The owner turns this by hand, under a hatch, to set a mower's cutting height. Heights are from the floor of the round well it sits in; angles run anticlockwise from above, with the rear of the mower at 90°.

- Well: 72 mm across and 10 mm deep. The closed hatch is about 23 mm above its floor.
- Spindle: 10 mm, flats 7.5 mm across from 0.3 up to its end at 14, M4 tapped. At the highest cut the flats face 0° and 180°. The screw's head is 7.6 mm across and 2.2 high.
- Range: 300° in six equal steps, starting at the highest cut and turning anticlockwise to the lowest. Seven ticks round the well mark the settings, the first at 90°.
- Stops in the well: two blocks from radius 29.5 to 37, up to height 5.5, at 73 to 80° and 40 to 47°.
- Click: a sprung 5 mm ball at radius 26.5, at 270°, pushing up with about 9 N; its centre rests at height 1.3. The boss round it is 9.6 mm across and rises to height 2.3.
- Torque to the spindle: 0.27 N m.
- Damp, wet or gloved hands. 60,000 a year.

Wet or gloved hands need a large grip, and the stops leave a radius of 29.5 mm. I make the knob 56 mm across, with twelve round grips that reach 29.2 mm. It is moulded in ASA, which stands damp and the sun when the hatch is open.

It is an upturned cup with a 2.5 mm top and a skirt nearly 3 mm thick. The skirt's lower edge runs over the ball and has seven notches, 50° apart and 0.8 mm deep. With 9 N on the ball, leaving a notch takes about 9 × 1.07 × 0.0265 = 0.26 N m, friction aside. Together with the spindle's 0.27 that is still easy by hand.

A lug 20° wide at the rear edge meets the stops: 300° of travel plus its own width fits exactly between them.

The hub has a flatted bore and rests on the spindle's end, with a 3 mm deep recess above for the screw's head. A raised rib on top is the pointer. It ends about 3 mm below the hatch.

CAD program (FreeCAD, mm):

```python
"""Knob, as set to the highest cut. z is the height over the ground: the well's floor is at KNOB_WELL, 232. The spindle's axis is at x = y = 0, and y points to the rear."""

import FreeCAD as App
import Part
from FreeCAD import Vector
from math import cos, radians, sin, tan

THIN = 2.5
RIB_DRAFT = 0.6
CLEAR = {2.9: 3.2, 3: 3.4, 3.5: 3.9, 4: 4.5, 4.2: 4.6}
CAM_TURN = 300
STEPS = 6
SPINDLE_D, SPINDLE_FLATS, SPINDLE_Z = 10, 7.5, (131, 246)
KNOB_D = 56
KNOB_Z = (235, 251)
KNOB_LUG = 20
KNOB_WELL = 232


def rect(x, y, wide, long, z):
    corners = [Vector(x + u * wide / 2, y + v * long / 2, z) for u, v in ((1, -1), (1, 1), (-1, 1), (-1, -1))]
    return Part.makePolygon(corners + corners[:1])


def around(radius, count, first=0, x=0, y=0):
    return [(x + radius * cos(radians(first + 360 * k / count)), y + radius * sin(radians(first + 360 * k / count))) for k in range(count)]


def prism(x, y, wide, long, z0, z1, draft):
    """A rectangle that is true at z0 and narrows by the draft toward z1."""
    inset = abs(z1 - z0) * tan(radians(draft))
    return Part.makeLoft([rect(x, y, wide, long, z0), rect(x, y, wide - 2 * inset, long - 2 * inset, z1)], True, True)


def peg(x, y, d, z0, z1, draft):
    """A round boss or hole, d across at z0, that narrows by the draft toward z1."""
    high = abs(z1 - z0)
    return Part.makeCone(d / 2, d / 2 - high * tan(radians(draft)), high, Vector(x, y, z0), Vector(0, 0, z1 - z0))


def turned(profile, angle=360):
    """A solid of revolution about the spindle's axis, from points (radius, z)."""
    points = [Vector(r, 0, z) for r, z in profile]
    face = Part.Face(Part.makePolygon(points + points[:1]))
    return face.revolve(Vector(0, 0, 0), Vector(0, 0, 1), angle)


def sector(r0, r1, a0, a1, z0, z1):
    solid = turned([(r0, z0), (r1, z0), (r1, z1), (r0, z1)], a1 - a0)
    return solid.rotated(Vector(0, 0, 0), Vector(0, 0, 1), a0)


DETENT_BALL_Z = KNOB_Z[0] - 2.5 + 0.8


def flatted(d, across, z0, z1, draft):
    """A round shaft or hole with two flats, true at z0."""
    return peg(0, 0, d, z0, z1, draft).common(prism(0, 0, across, 2 * d, z0, z1, draft))


KNOB_HUB = KNOB_WELL + 0.6


def knob_notches():
    notch = Part.makeCylinder(5.2 / 2, 6.5, Vector(KNOB_D / 2 - 4.5, 0, DETENT_BALL_Z - 0.1), Vector(1, 0, 0))
    return [notch.rotated(Vector(0, 0, 0), Vector(0, 0, 1), 270 - k * CAM_TURN / STEPS) for k in range(STEPS + 1)]


low, top = KNOB_Z
r, seat = KNOB_D / 2, SPINDLE_Z[1]

knob = turned([(0, KNOB_HUB), (7.2, KNOB_HUB), (7.4, top - THIN), (r - 2.9, top - THIN), (r - 2.7, low), (r + 0.1, low), (r - 0.2, top - 1), (r - 1.2, top), (5, top), (4.8, seat + 2), (0, seat + 2)])
grips = [peg(x, y, 3, low, top - 1.5, 2) for x, y in around(r - 0.3, 12, 15)]

# lug for the stops, pointer
lug = sector(r - 1, r + 5, 90 - KNOB_LUG / 2, 90 + KNOB_LUG / 2, low, low + THIN)
pointer = prism(0, (9 + r - 4) / 2, 1.6, r - 4 - 9, top - 0.5, top + 0.8, RIB_DRAFT)
knob = knob.multiFuse(grips + [lug, pointer]).removeSplitter()

for notch in knob_notches():
    knob = knob.cut(notch)

knob = knob.cut(flatted(SPINDLE_D + 0.1, SPINDLE_FLATS + 0.1, seat, KNOB_HUB - 1, -RIB_DRAFT))
knob = knob.cut(Part.makeCylinder(CLEAR[4] / 2, top - seat + 1, Vector(0, 0, seat - 1)))

result = knob.removeSplitter()
Part.show(result)
```
